This lid closes the quarter-turn gearbox of a water valve and is the upper bearing of its worm wheel. Heights are from the joint face, upward.

- Housing: rim 246 mm across, register bore 207 mm and 25 mm deep, six M8 threads on a 222 mm circle.
- Wheel: a 79.92 mm journal rises to +15 mm, with an O-ring at +10 mm. Its 98 mm shoulder lies at −31 mm and must not lift.
- A cap, 94 mm across, turns with the wheel at +15.8 mm. Its pointer ends 45.5 mm from the axis and swings from −70° (shut) to 20° (open), measured from a screw. Crews must read it in steps of 15°.
- Worst load, from forcing the handwheel: 46 kN sideways, when opening against the stop screw (half the tooth load and half the screw's 72 kN, plus tilting, √(25.5² + 37.8²)), and 11 kN upward, when shutting.
- Grease inside; outside, a chamber that floods (IP67).
- 400 a year.

The lid is a bearing first and a cover second. Its 80 mm bore runs deep into the housing on a hub, which leaves 35 mm of plain length below the journal's O-ring. The side load presses there with 46,000 / (80 × 35) = 16 MPa, low for a greased journal that turns a quarter turn at a time.

That load leaves through a 206.9 mm spigot, 12 mm deep, which fits the rim with 0.1 mm of play. The six screws therefore only hold the lid down, against the 11 kN. An O-ring in the spigot keeps water out.

The hub's foot stands 0.3 mm above the wheel's shoulder and stops it from lifting, at 11,000 / 2,130 mm² = 5 MPa.

Ductile iron suits both bearing and cover, and at 400 a year a sand-casting pattern pays. Bore, spigot, joint face, the hub's foot and the top face under the cap are turned.

Seven radial marks, 15° apart, lie round the cap. They are milled 0.5 mm deep, so they outlast the paint. By themselves they are all alike, and a crew could take an open valve for a shut one. So the word SHUT stands outside the −70° mark and OPEN outside the 20° mark, 8 mm high, 0.5 mm deep and centred 80 mm from the axis. Their letters stand upright for a reader beside that mark. The screws let the lid on in six ways; SHUT belongs at the pointer of a shut valve.

The part in build123d (millimetres):

```python
"""Gear lid. Origin: the middle of its joint face."""

from math import cos, radians, sin
from build123d import *

STROKE = 90
SPIGOT_PLAY = 0.1
GEAR_TOP = 54
POT_R = 123
JOURNAL_D = 80
SECTOR_SHOULDER = 23
SECTOR_TOP = 69
LID_T = 7
LID_CROWN = 11
LID_SCREW_R = 111
LID_REGISTER = 207
LID_SPIGOT_L = 12
LID_HUB = SECTOR_SHOULDER + 0.3 - GEAR_TOP
LID_TOP = SECTOR_TOP - GEAR_TOP
TICK_R, TICK_L, TICK_W, TICK_DEPTH = 61, 16, 2.5, 0.5
WORD_R, WORD_SIZE = 80, 11.3  # the font's size: its capitals are 8 high
DIAL_R = 47
POINTER_SHUT = -70
CLEARANCE = {3: 3.4, 4: 4.5, 5: 5.5, 6: 6.6, 8: 9, 10: 11, 12: 13.5, 14: 15.5, 20: 22}  # ISO 273
LEAD_IN = 1.5  # chamfer of a bore that takes a seal
CORD_GROOVE = {1.8: (1.4, 2.5), 2.65: (2.1, 3.6), 3.55: (2.8, 4.8)}  # ISO 3601-2: depth and width in a round, by the O-ring's cord
ACROSS = {"X": Plane.YZ, "Y": Plane.ZX, "Z": Plane.XY}  # places across an axis are (y, z), (z, x), (x, y)
THROUGH = {"X": Plane.XY, "Y": Plane.YZ, "Z": Plane.ZX}  # half sections are (along, radius)


def polar(r, angle):
    return r * cos(radians(angle)), r * sin(radians(angle))


def circle_of(r, count, start=0, centre=(0, 0)):
    return [(centre[0] + u, centre[1] + v) for u, v in (polar(r, start + 360 * k / count) for k in range(count))]


def seat(way, level, at=(0, 0), turn=0):
    """A place on the face that lies at level on an axis and looks that way."""
    return ACROSS[way[1]].location * Location((*at, level), (180 * (way[0] == "-"), 0, turn))


def seats(way, level, places, turn=0):
    return [seat(way, level, at, turn) for at in places]


LID_SCREWS = circle_of(LID_SCREW_R, 6)
TICKS = [POINTER_SHUT + STROKE * k / 6 for k in range(7)]
LID_HOLES = CLEARANCE[8], LID_T, seats("+Z", LID_T, LID_SCREWS)


def outline(points):
    """A closed sketch; a third number rounds that corner."""
    with BuildSketch() as sketch:
        Polygon(*[point[:2] for point in points], align=None)
        for u, v, r in (point for point in points if len(point) == 3):
            fillet(sketch.vertices().sort_by_distance((u, v, 0))[0], r)
    return sketch.sketch


def turned(points, axis="Z", at=(0, 0), mode=Mode.ADD):
    """Revolves a half section of (along, radius) points."""
    centre = ACROSS[axis].from_local_coords(at)
    revolve(Pos(centre) * (THROUGH[axis] * outline(points)), Axis(centre, ACROSS[axis].z_dir), mode=mode)


def slab(sketch, start, end, axis="Z", mode=Mode.ADD, taper=0):
    """Extrudes a sketch along an axis from one level to another."""
    extrude(ACROSS[axis].offset(start) * sketch, abs(end - start), dir=ACROSS[axis].z_dir * (1 if end > start else -1), taper=taper, mode=mode)


def sink(points, places):
    """Takes a turned tool's shape out at each place."""
    with BuildPart() as tool:
        turned(points)
    add([place * tool.part for place in places], mode=Mode.SUBTRACT)


def pierce(d, depth, places):
    """Holes through a wall of that depth, or with a flat floor."""
    sink([(0, 0), (0, d / 2), (-depth, d / 2), (-depth, 0)], places)


def groove(inner, outer, start, end, axis="Z", at=(0, 0)):
    turned([(start, inner / 2), (end, inner / 2), (end, outer / 2), (start, outer / 2)], axis, at, Mode.SUBTRACT)


def ring_groove(d, level, cord, axis="Z"):
    depth, width = CORD_GROOVE[cord]
    groove(d - 2 * depth, d, level - width / 2, level + width / 2, axis)


r = (LID_REGISTER - SPIGOT_PLAY) / 2
with BuildPart() as lid:
    turned([(LID_HUB, JOURNAL_D / 2 + LEAD_IN), (LID_HUB, 50), (0, 52, 4), (0, r - 10, 3), (-LID_SPIGOT_L, r - 8), (-LID_SPIGOT_L, r, 1), (0, r), (0, POT_R, 1), (LID_T, POT_R, 3), (LID_T, 99, 2), (LID_CROWN, 97, 3),
            (LID_CROWN, DIAL_R + 1, 1.5), (LID_TOP, DIAL_R), (LID_TOP, JOURNAL_D / 2 + 0.5), (LID_TOP - 0.5, JOURNAL_D / 2), (LID_HUB + 3, JOURNAL_D / 2)])
    ring_groove(LID_REGISTER, -LID_SPIGOT_L / 2, 2.65)
    pierce(*LID_HOLES)
    with BuildSketch() as marks:
        with Locations(*[Rot(0, 0, angle) * Pos(TICK_R, 0) for angle in TICKS]):
            SlotOverall(TICK_L, TICK_W)
        for word, angle in (("SHUT", TICKS[0]), ("OPEN", TICKS[-1])):  # read from outside the lid
            with Locations(Rot(0, 0, angle) * Pos(WORD_R, 0)):
                Text(word, WORD_SIZE, font_style=FontStyle.BOLD, align=(Align.CENTER, Align.CENTER), rotation=90)
    slab(marks.sketch, LID_CROWN - TICK_DEPTH, LID_CROWN, mode=Mode.SUBTRACT)

result = lid.part
```
